At every heel strike a prosthetic foot must sink softly, and this piece does the cushioning. Clinics swap it for a softer or firmer one, by hand, through the ankle.

Datum: the leg's axis and the floor of a cup in the foot's soft shell. The cup is 9 mm deep at the back. At that height it measures 39 × 59 mm, from 16 mm ahead of the axis to 43 mm behind, and its walls narrow by 3 degrees toward the floor.

A rigid keel presses from above. Its underside, in a thin sock, is 16.1 mm above the floor at the axis and rises to the rear at 13 degrees. The keel ends 45 mm behind the axis, where a springy lip of the shell, the heel lip, holds it down.

The load is 1,350 N, centred 30 mm behind the axis; the heel may give 12 mm in all, the shell's sole included. There must be no rattle. We need 3,000 a year, and as many each of a softer and a firmer grade, which are packed with it: 9,000 in all.

A wedge fills the space between the flat cup and the sloping keel. It is 13.0 mm thick in front and 27.3 mm at the back, so the most foam lies where the heel strikes.

I mould it in polyurethane foam at 0.4 g/cm³. The foam stiffens as it compacts and so acts as its own stop. A larger or smaller charge in the same mould gives the firmer and softer versions.

Spread over the whole top, about 2,460 mm², the load is 0.55 MPa; the rear sees more. I estimate 6.4 mm of stroke in the wedge, still to be tested.

The sides are 1 mm larger than the cup all round, so it grips without glue. The top stands 0.8 mm into the sock's face, which preloads it against rattle. Sides drafted by 3 degrees and a 3 mm bottom edge help it out of the mould and into the cup.

The part in CadQuery (millimetres):

```python
"""Heel insert. The leg's axis is at x = y = 0, the cup's floor at z = 18, and the toes point toward -y."""

import cadquery as cq

BELT_Z = 14
PLY_T = 2
KEEL_W = 43
PAD_Z = BELT_Z + 2 * PLY_T
TAIL_Y = 45
TAIL_Z = 45
RAMP_Y = -72
RAMP_SLOPE = (TAIL_Z - PAD_Z) / (TAIL_Y - RAMP_Y)
RAMP = cq.Plane(origin=(0, RAMP_Y, PAD_Z), xDir=(1, 0, 0), normal=(0, -RAMP_SLOPE, 1))  # the keel's sloping underside, without its sock
WEDGE_Z, WEDGE_FRONT_Y, WEDGE_CORNER, WEDGE_BACK_R, WEDGE_EDGE_R, WEDGE_DRAFT = 18, -18, 10, 21, 3, 3
SOCK_T = 0.5
WEDGE_SQUEEZE = 0.8  # it is drawn free, this far into sock and keel; with the heel lip's squeeze that is the preload


def plan(front_y, front_r, back_y, back_r, width=KEEL_W):
    """An outline of the keel's width, with round corners."""
    corners = [(-width / 2, front_y), (width / 2, front_y), (width / 2, back_y), (-width / 2, back_y)]
    return (
        cq.Sketch()
        .polygon(corners + corners[:1])
        .vertices("<Y")
        .fillet(front_r)
        .reset()
        .vertices(">Y")
        .fillet(back_r)
        .reset()
    )


above_wedge = cq.Workplane(RAMP).workplane(offset=WEDGE_SQUEEZE - SOCK_T).rect(300, 300).extrude(50)

result = (
    cq.Workplane("XY", origin=(0, 0, TAIL_Z + WEDGE_SQUEEZE))
    .placeSketch(plan(WEDGE_FRONT_Y, WEDGE_CORNER, TAIL_Y, WEDGE_BACK_R))
    .extrude(WEDGE_Z - TAIL_Z - WEDGE_SQUEEZE, taper=WEDGE_DRAFT)
    .faces("<Z")
    .edges()
    .fillet(WEDGE_EDGE_R)
    .cut(above_wedge)
)
```
